- Two of these, side by side, carry the seat of an air-driven catch that presses a pallet against its stops in a laser cutting machine.
- They span between two cross members of steel tube, 40 mm high, whose facing sides are 910 mm apart. Datum: the top of these members.
- The seat is a steel plate, 100 mm wide and 8 mm thick, tilted 45° and held between the two bars. Its edges run from 117 mm up to 33 mm below the datum.
- A pallet passes 40 mm above the datum.
- Load on each pair: 417 N horizontally along the bars, acting up to 258 mm above the seat.
- Surroundings: dust and some slag.
- 600 a year.

The load is small. The pair takes 417 N x 0.258 m = 108 N m, so each bar sees at most 54 N m. What settles the section is where the tilted seat plate lies.

The bar's top is flush with the cross members, well under the passing pallet. A bar only as deep as those members, 40 mm, would meet just the plate's top corner. At 80 mm deep it covers the plate's edge over some 58 mm of its slope, enough for a sound weld.

I use S235 tube, 40 x 80 x 4, standing upright, sawn to 910 mm and welded at both ends. Its section modulus is about 16.5 cm³, so the stress is 54 / 16.5 = 3 MPa. The trade-off is at the ends, where only the upper 40 mm has a cross member to weld to; at this load that suffices. No holes are needed.

CAD program (build123d, mm):

```python
"""Catch bar. It lies along Y, with the origin at its middle, 40 mm below the top of the cross members."""

from build123d import *

X, Y, Z = Vector(1, 0, 0), Vector(0, 1, 0), Vector(0, 0, 1)
CUT = Mode.SUBTRACT
TIE_TUBE = (100, 40, 5, 8)
BAY = 790
STATIONS = [410 + BAY * i for i in range(5)] + [4580]
CATCH_TUBE = (40, 80, 4, 7)


def about(middle, size):
    return middle - size / 2, middle + size / 2


def long(span):
    return span[1] - span[0]


def corners(u, v, r=0):
    return [(u[0], v[0], r), (u[1], v[0], r), (u[1], v[1], r), (u[0], v[1], r)]


def outline(points):
    """A closed sketch through (u, v) or (u, v, corner radius)."""
    with BuildSketch() as sketch:
        Polygon(*[p[:2] for p in points], align=None)
        for u, v, radius in (p for p in points if len(p) > 2 and p[2]):
            fillet(sketch.vertices().sort_by_distance((u, v, 0))[0], radius)
    return sketch.sketch


def prism(axis, points, span, mode=Mode.ADD):
    """Extrudes an outline over a span of an axis; points are (y, z) for x, (x, z) for y and (x, y) for z."""
    plane, way = {"x": (Plane.YZ, X), "y": (Plane.XZ, Y), "z": (Plane.XY, Z)}[axis]
    extrude(Pos(way * min(span)) * (plane * outline(points)), amount=abs(long(span)), dir=way, mode=mode)


def tube(axis, section, span):
    wide, high, wall, radius = section
    prism(axis, corners(about(0, wide), about(0, high), radius), span)
    prism(axis, corners(about(0, wide - 2 * wall), about(0, high - 2 * wall), radius - wall), span, CUT)


with BuildPart() as bar:
    tube("y", CATCH_TUBE, about(0, STATIONS[5] - STATIONS[4] - TIE_TUBE[0]))

result = bar.part
```
